A robot's tray gripper is built on a flat rectangular frame. This is its long side member, used on both sides. Datum: the middle of the member, with y along it and z up.

- Length 550 mm.
- Four cross members butt against its inner face at y = -265, -70, 70 and 265. Each is 20 mm wide and 40 mm high, with two M5 threads in its end at z = ±10, 13 mm deep.
- Plates lie against its top and bottom, 40 mm apart. Sensors, a shelf and a mast are added on site with M5 screws, at places that must stay adjustable along y.
- Nothing may stand out beyond its outer face at the cross members.
- The jaw at one end loads it with 150 N; the two inner cross members carry it.
- It rides on the robot's wrist, so it must be light.
- 1,600 a year.

Adjustable fixing along the whole length calls for slots, and a slotted extrusion brings them ready-made. I use a 20 x 40 mm profile in 6063-T6 with 6 mm slots, sawn to 550 mm, drilled and painted. M5 slot nuts then go wherever they are needed along the top and bottom, and between the cross members on the sides. The hollow middle keeps it light.

The joints need no brackets. At each cross member two M5 screws pass straight through the rail into the threads in its end. Two screws 20 mm apart also stop the cross member from turning.

Their heads would stand out, so each hole is counterbored 6 mm from the outside. That cuts through the slot's lips and puts the head on the slot's solid floor, below the outer face. From there an M5 x 25 screw crosses 14 mm of rail and has 11 mm left for the thread, which is 13 deep.

These screws bar the side slots, and no slot nut slides past them. The nuts for the mast, which lies against the outer face, must therefore be in their slots before the end screws go in. To add a nut later, take out the end screw in that slot, slide the nut past and put the screw back.

The part in CadQuery (millimetres):

```python
"""Long rail."""

import cadquery as cq


def grid(us, vs):
    return [(u, v) for u in us for v in vs]


def both(half):
    """An outline from its half at positive v."""
    return [*half, *[(u, -v) for u, v in reversed(half) if v]]


PITCH = {3: 0.5, 4: 0.7, 5: 0.8, 6: 1, 8: 1.25, 10: 1.5, 12: 1.75, 14: 2}
CLEARANCE = {3: 3.4, 4: 4.5, 5: 5.5, 6: 6.6, 8: 9, 10: 11, 12: 13.5, 14: 15.5, 20: 22}
HEAD = {3: 5.5, 4: 7, 5: 8.5, 6: 10, 8: 13, 10: 16, 12: 18, 14: 21}  # ISO 4762
RAIL_WIDE = 20
RAIL_SLOT = [(3.1, 10), (3.1, 8.2), (5.5, 8.2), (5.5, 6.7), (2.8, 4)]
FRAME_Y = 275
CROSS_RAILS = (-265, -70, 70, 265)
RAIL_VOID = both([(8.2, 2.7), (6.1, 2.7), (2.8, 6), (-2.8, 6), (-6.1, 2.7), (-8.2, 2.7)])
RAIL_BOLTS = grid(CROSS_RAILS, (-10, 10))
RAIL_TAPS = grid((0,), (-10, 10))


def rail_section():
    """20 x 40 profile with six slots of 6."""
    slot = [(-a, b) for a, b in RAIL_SLOT] + RAIL_SLOT[::-1]
    half = RAIL_WIDE / 2
    side = [*[(b, a - half) for a, b in slot], *[(b, a + half) for a, b in slot], (half, 2 * half), *[(-a, b + half) for a, b in slot], (-half, 2 * half)]
    return side + [(-u, -v) for u, v in side]


def rail(half_long):
    return (
        cq.Workplane("XZ")
        .polyline(rail_section()).close()
        .polyline(RAIL_VOID).close()
        .pushPoints(RAIL_TAPS).circle((5 - PITCH[5]) / 2)
        .extrude(half_long, both=True)
    )


def make_long_rail():
    return (
        rail(FRAME_Y)
        .copyWorkplane(cq.Workplane("YZ", origin=(RAIL_WIDE / 2, 0, 0)))
        .pushPoints(RAIL_BOLTS)
        .cboreHole(CLEARANCE[5], HEAD[5] + 1, 6)
    )


result = make_long_rail()
```
